Inside the aluminium bell of a small outrunner motor, a ring has to carry fourteen magnets and close their magnetic circuit. The bell's bore is 26.4 mm and 4.95 mm deep from its rim to a shoulder. The magnets are 4.5 mm long and span 21° each, with an inner radius of 11.25 mm and an outer radius of 12.08 mm; they must end level with the shoulder. The stator inside is 22 mm across. The field in the gap is about 0.98 T. At 25,500 rpm each 0.12 g magnet pulls outward with about 10 N. Yearly need is 40,000, for use in damp air.

The ring must conduct flux, so it has to be steel. Free-cutting 11SMnPb30 turns quickly from tube, and zinc plating keeps off rust.

Its outside is 26.36 mm, which leaves 0.02 mm a side for adhesive in the bell. Behind the magnets 1.08 mm of steel remains. Half a magnet's flux passes there: 0.98 T x 2.06 x 4.5 / (1.08 x 4.95) = about 1.7 T, close to saturation but still useful. The same steel backs the magnets against their outward pull.

Fourteen pockets of 21.5° set the spacing, so no jig is needed to space the magnets. The ribs between them stand only 0.4 mm high and stay 0.7 mm clear of the stator. The pockets run straight through, so one stroke of a broach cuts them all. The end that meets the shoulder has a 0.2 mm chamfer to clear the corner of the bore.

CAD program (build123d, mm):

```python
"""Yoke ring. Ribs between the pockets space the magnets."""

import math
from build123d import *

STATOR_Z = 5.5
STATOR_H = 4
POLES = 14
MAGNET_H = 4.5
MAGNET_ANGLE = 21
BELL_D = 28
BELL_Z = 4.8
BELL_WALL = 0.8
YOKE_WALL = 1.1
YOKE_RIB = 0.4
YOKE_H = STATOR_Z + (STATOR_H + MAGNET_H) / 2 - BELL_Z  # ring and magnets stop on one shoulder of the bell
POCKET_ANGLE = MAGNET_ANGLE + 0.5
GLUE_GAP = 0.02
UP = (Align.CENTER, Align.CENTER, Align.MIN)


def polar(r, degrees):
    return r * math.cos(math.radians(degrees)), r * math.sin(math.radians(degrees))


def outline(points, mode=Mode.ADD):
    """A polygon in the open sketch, whichever way round its points go."""
    anticlockwise = sum(a[0] * b[1] - a[1] * b[0] for a, b in zip(points, points[1:] + points[:1])) > 0
    return Polygon(*(points if anticlockwise else points[::-1]), align=None, mode=mode)


LEAD = 0.2  # lead-in of the motor's seats
YOKE_R = BELL_D / 2 - BELL_WALL
POCKET_R = YOKE_R - YOKE_WALL

with BuildPart() as ring:
    Cylinder(YOKE_R - GLUE_GAP, YOKE_H, align=UP)
    chamfer(ring.edges().sort_by(Axis.Z)[-1], LEAD)
    Hole(POCKET_R - YOKE_RIB)
    with BuildSketch():
        with PolarLocations(0, POLES):
            outline([(0, 0), polar(YOKE_R, -POCKET_ANGLE / 2), polar(YOKE_R, POCKET_ANGLE / 2)])
        Circle(POCKET_R, mode=Mode.INTERSECT)
    extrude(amount=YOKE_H, mode=Mode.SUBTRACT)

result = ring.part
```
